- Robot half of a manual tool changer: bolts to the wrist and receives a tool block, clamped by one central M4 screw (6 kN).
- Datum: wrist face z = 0, wrist axis; tool toward −y.
- Wrist: 63 H7 bore, 6 deep; six M8 on a 100 circle, first on +x; 8 mm dowel at y −50.
- Housing: four M8 on that circle at 45°, seated at z 32.
- Block: 45 wide, 100 long, seats at z 16.
- Bush 12 × 10, bore 8, at y −11.5, and fork 26 × 18 × 10, corners R4, at y 40: tops at z 15.5, neither squeezed; bush replaceable.
- Five free pins, 7.99, reaching z 6.9: (0, 14), (±12.12, −7), (±9.96, 5.75).
- Insert M6 × 0.75, 8 long, on the axis, top at z 14.5.
- Loads: 25 N m bending, 45 N m torsion.
- Limits: 135 diameter, 0.8 kg.
- 300 a year.

The 0.8 kg limit rules out steel: about 260 cm³ would weigh 2 kg. In 6061-T6 it is 0.7 kg. The round outside, the end faces and the pilot are turned, the rest is milled and drilled.

A diameter of 122 mm leaves 4 mm outside the 14 mm bolt counterbores. The block overlaps four of these, so they go down to z 7.5, and the M8 heads end 0.5 mm below the block's seat. They are cut before the 48 mm slot, whose walls run through them.

The cheeks beside the slot rise to z 32 and hold the housing's threads, 16 mm deep. The slot gives the block 1.5 mm a side.

Bush and fork are bonded, so nothing squeezes them: a 12.03 mm seat, and a 26.1 × 18.5 mm pocket. Below the bush the hole is 10 mm wide, so a puller can hook behind it. The free pins get 8.3 mm holes, 12 mm deep.

CAD program (build123d, mm):

```python
"""Disc. Robot half; the pilot's end lies on z = 0, 5 below the brief's wrist face; the slot runs along y."""

from math import radians, tan
from build123d import *

EDGE_BREAK = 0.4
DEBURR = 0.2
LEAD_IN = 0.5
PRESS_LEAD = 0.3  # at the mouths of the bonded seats
DRILL_POINT = 140  # included angle at the bottom of blind holes
ON_BASE = (Align.CENTER, Align.CENTER, Align.MIN)
UNDERSIDE = Rot(Y=180)  # every hole pattern is symmetric about the slot's centre line
DISC_D = 122
DISC_T = 32
SLOT_W = 48
SLOT_DEPTH = 16
CHEEK_L = 107  # over the tips
TIP_R = 6
CHEEK_ROOT_R = 0.5
BOLT_CIRCLE = 100
BOLT_COUNT = 6
BOLT_HOLE_D = 9
BOLT_SEAT_D = 14
BOLT_SEAT_DEPTH = 24.5  # M8 heads lie below the slot's floor
DOWEL_D = 8  # H7
PILOT_D = 63 - 0.02  # slides into the wrist's 63 H7 bore
PILOT_H = 5
PILOT_LEAD = 1
HOUSING_COUNT = 4
HOUSING_ANGLE = 45
HOUSING_THREAD = 8
HOUSING_CORE_D = 6.8
HOUSING_MOUTH_D = 8.4
HOUSING_THREAD_DEPTH = 16
HOUSING_CORE_DEPTH = 20
BUSH_D = 12  # js5
BUSH_L = 10
BUSH_SEAT_D = BUSH_D + 0.03  # H7, with room for retaining compound
BUSH_RELIEF_D = 10  # a puller hooks in behind a worn bush
BUSH_SINK = 0.5
PINS_PER_CIRCLE = 3
OUTER_PIN_CIRCLE = 28
INNER_PIN_CIRCLE = 23
PIN_HOLE_D = 8.3  # the five keying pins run free
PIN_HOLE_DEPTH = 12
INDEX_Y = 40
FORK_W = 26  # across the slot
FORK_L = 18
FORK_H = 10
FORK_BOND = 0.05  # on each ground side
FORK_END_ROOM = 0.25  # at each end, which stays as hardened
FORK_SEAT_R = 3.5  # the pocket's corners clear the fork's, which keep some grinding stock
FORK_SINK = 0.5
INSERT_THREAD = 6
INSERT_CORE_D = 5.3
INSERT_MOUTH_D = 8
INSERT_THREAD_DEPTH = 11.5
FACE_Z = PILOT_H + DISC_T
FLOOR_Z = FACE_Z - SLOT_DEPTH
BUSH_SEAT_DEPTH = BUSH_L + BUSH_SINK
FORK_SEAT_W = FORK_W + 2 * FORK_BOND
FORK_SEAT_L = FORK_L + 2 * FORK_END_ROOM
FORK_SEAT_DEPTH = FORK_H + FORK_SINK


def circle_points(diameter, count, start=0):
    """Evenly spaced (x, y) on a circle about the axis."""
    spots = [Vector(diameter / 2, 0).rotate(Axis.Z, start + 360 * k / count) for k in range(count)]
    return [(spot.X, spot.Y) for spot in spots]


BOLTS = circle_points(BOLT_CIRCLE, BOLT_COUNT)
HOUSING_HOLES = circle_points(BOLT_CIRCLE, HOUSING_COUNT, HOUSING_ANGLE)
DOWEL = (0, -BOLT_CIRCLE / 2)
OUTER_PINS = circle_points(OUTER_PIN_CIRCLE, PINS_PER_CIRCLE, 90)
INNER_PINS = circle_points(INNER_PIN_CIRCLE, PINS_PER_CIRCLE, 270)
LOCATING_PIN = INNER_PINS[0]
KEYING_PINS = OUTER_PINS + INNER_PINS[1:]
INDEX = (0, INDEX_Y)


def point_length(d):
    """The length of a drill's point."""
    return d / 2 / tan(radians(DRILL_POINT / 2))


def drilled(d, depth):
    """The room of a blind hole below z = 0: full diameter to depth, then the drill's point."""
    with BuildPart() as hole:
        with BuildSketch(Plane.XZ) as section:
            Polygon((0, 0), (0, -depth - point_length(d)), (d / 2, -depth), (d / 2, 0), align=None)
        revolve(section.sketch, Axis.Z)
    return hole.part


def chamfered_hole(d, edge, depth=None):
    """A flat-bottomed or through hole with a 45 degree mouth."""
    CounterSinkHole(d / 2, d / 2 + edge, depth, counter_sink_angle=90)


def tapped_hole(thread, mouth_d, depth, core_d, core_depth):
    chamfered_hole(thread, (mouth_d - thread) / 2, depth)
    add(drilled(core_d, core_depth), mode=Mode.SUBTRACT)


with BuildPart() as disc:
    # The slot's floor and a cheek on each side, with round tips and roots
    with BuildSketch(Plane.XY.offset(PILOT_H)):
        Rectangle(2 * DISC_D, 2 * DISC_D)
    extrude(amount=FLOOR_Z - PILOT_H)
    with BuildSketch(Plane.XY.offset(FLOOR_Z)):
        with GridLocations(SLOT_W + DISC_D / 2, 0, 2, 1):
            RectangleRounded(DISC_D / 2, CHEEK_L, TIP_R)
    extrude(amount=SLOT_DEPTH)
    fillet(disc.edges(Select.LAST).group_by(Axis.Z)[0], CHEEK_ROOT_R)

    # Rim and pilot
    Cylinder(DISC_D / 2, FACE_Z, align=ON_BASE, mode=Mode.INTERSECT)
    levels = disc.edges().group_by(Axis.Z)
    chamfer(levels[0] + levels[-1], EDGE_BREAK)
    Cylinder(PILOT_D / 2, PILOT_H, align=ON_BASE)
    chamfer(disc.edges().sort_by(Axis.Z)[0], PILOT_LEAD)

    # Wrist bolts and housing screws
    with Locations(Plane.XY.offset(FACE_Z)):
        with Locations(*BOLTS):
            chamfered_hole(BOLT_SEAT_D, EDGE_BREAK, BOLT_SEAT_DEPTH)
            Hole(BOLT_HOLE_D / 2)
        with Locations(*HOUSING_HOLES):
            tapped_hole(HOUSING_THREAD, HOUSING_MOUTH_D, HOUSING_THREAD_DEPTH, HOUSING_CORE_D, HOUSING_CORE_DEPTH)

    # Slot's floor: the insert's thread, dowel hole, pin holes and bush seat
    with Locations(Plane.XY.offset(FLOOR_Z)):
        chamfered_hole(INSERT_THREAD, (INSERT_MOUTH_D - INSERT_THREAD) / 2, INSERT_THREAD_DEPTH)
        Hole(INSERT_CORE_D / 2)
        with Locations(DOWEL):
            chamfered_hole(DOWEL_D, DEBURR)
        with Locations(*KEYING_PINS):
            add(drilled(PIN_HOLE_D, PIN_HOLE_DEPTH), mode=Mode.SUBTRACT)
            chamfered_hole(PIN_HOLE_D, LEAD_IN, PIN_HOLE_DEPTH)
        with Locations(LOCATING_PIN):
            add(drilled(BUSH_RELIEF_D, PIN_HOLE_DEPTH), mode=Mode.SUBTRACT)
            chamfered_hole(BUSH_SEAT_D, PRESS_LEAD, BUSH_SEAT_DEPTH)

    # The fork's pocket
    with BuildSketch(Plane.XY.offset(FLOOR_Z)), Locations(INDEX):
        RectangleRounded(FORK_SEAT_W, FORK_SEAT_L, FORK_SEAT_R)
    extrude(amount=-FORK_SEAT_DEPTH, mode=Mode.SUBTRACT)
    chamfer(disc.edges(Select.LAST).group_by(Axis.Z)[-1], PRESS_LEAD)

    # Robot side: lead-ins and broken edges
    with Locations(Pos(Z=PILOT_H) * UNDERSIDE):
        with Locations(*BOLTS):
            chamfered_hole(BOLT_HOLE_D, LEAD_IN)
        with Locations(DOWEL):
            chamfered_hole(DOWEL_D, LEAD_IN)
    with Locations(UNDERSIDE):
        chamfered_hole(INSERT_CORE_D, LEAD_IN)

result = disc.part
```
